To let a hot MIG torch be lifted out sideways, the moving half of its clamp swings open on a hinge and is drawn shut by a hand-tightened bolt pulling up to 1 kN. In a plane square to the torch, with its axis as origin, the jaw closes on a 19 mm sleeve, with 20.2 mm between the sleeve's flanges; the fixed half lies beyond x = 0.5 mm, its hinge lug is 6 mm thick with a 5.5 mm radius at (-8.5, 15), bored 5.2 mm there for an M5 screw, and the 8 mm bolt pivots at (8, -16.5), points toward -x tilted 7° toward -y, and has a nut with a 20 mm face that seats 18.5 mm from that pivot. Hirers over-tighten it, and 200 are needed annually.

The bolt pulls 33 mm from the hinge and the torch sits 15 mm from it, so 1 kN becomes about 2.2 kN on the sleeve. The price is bending in the wall beside the torch, which is about 5 mm thick. At most 1,000 N × 19 mm acts on 20 × 5.1² / 6 = 87 mm³, or about 220 MPa. 6061 yields at 275 MPa, too close for users who over-tighten; 7075 yields near 500.

The outline, bore and both forks are milled from 20 mm of thickness, which fits between the flanges. One fork straddles the hinge lug with 0.2 mm of play. The other is 8.4 mm wide and open at its end, so the bolt swings out without the nut coming off.

The nut's seat is square to the tilted bolt. The jaw stops over 2 mm short of the fixed half, so it always closes on the sleeve first. The hinge hole is threaded M5 in one cheek and plain in the other.

The model, in CadQuery:

```python
"""Jaw."""

from math import cos, radians, sin
import cadquery as cq

HOLDER_T = 20
HOLDER_BORE = 19
PIN_HOLE = 5.2
HOLDER_W = 20.5
HINGE, LUG_R, LUG_T, BOLT_PIVOT, BOLT_ANGLE = (-8.5, 15), 5.5, 6, (8, -16.5), 7
BOLT_D = 8
BOLT_SEAT = 18.5


def both(size):
    return -size, size


def block(xs, ys, zs):
    center = (sum(xs) / 2, sum(ys) / 2, sum(zs) / 2)
    return cq.Workplane("XY", origin=center).box(abs(xs[1] - xs[0]), abs(ys[1] - ys[0]), abs(zs[1] - zs[0]))


def on_bolt(along, aside):
    """A place in the holder, along the swing bolt from its pivot, and aside toward the torch."""
    a = radians(BOLT_ANGLE)
    return BOLT_PIVOT[0] - along * cos(a) - aside * sin(a), BOLT_PIVOT[1] - along * sin(a) + aside * cos(a)


half = HOLDER_T / 2
points = [(-5.5, 7.5), (-2.5, 12), (-2.5, 17), (-5.5, HOLDER_W), (-12.5, HOLDER_W), (-15.5, 5), (-14, -5),
          on_bolt(BOLT_SEAT, BOLT_D + 2.3), on_bolt(BOLT_SEAT, -5), on_bolt(BOLT_SEAT - 8, -5), (-2.5, -9)]

result = (
    cq.Workplane("XY")
    .polyline(points).close()
    .extrude(half, both=True)
    .edges("|Z").edges(cq.selectors.NearestToPointSelector((*points[7], 0))).fillet(3.2)
    .cut(cq.Workplane("XY").circle(HOLDER_BORE / 2).extrude(half, both=True))
    .cut(block((-20, 0), (HINGE[1] - LUG_R - 1.5, HOLDER_W), both(LUG_T / 2 + 0.1)))
    .cut(block((-20, 0), (-30, -12.5), both(BOLT_D / 2 + 0.2)))
    .cut(cq.Workplane("XY").center(*HINGE).circle(5 / 2).extrude(half, both=True))
    .cut(cq.Workplane("XY").center(*HINGE).circle(PIN_HOLE / 2).extrude(half))
)
```
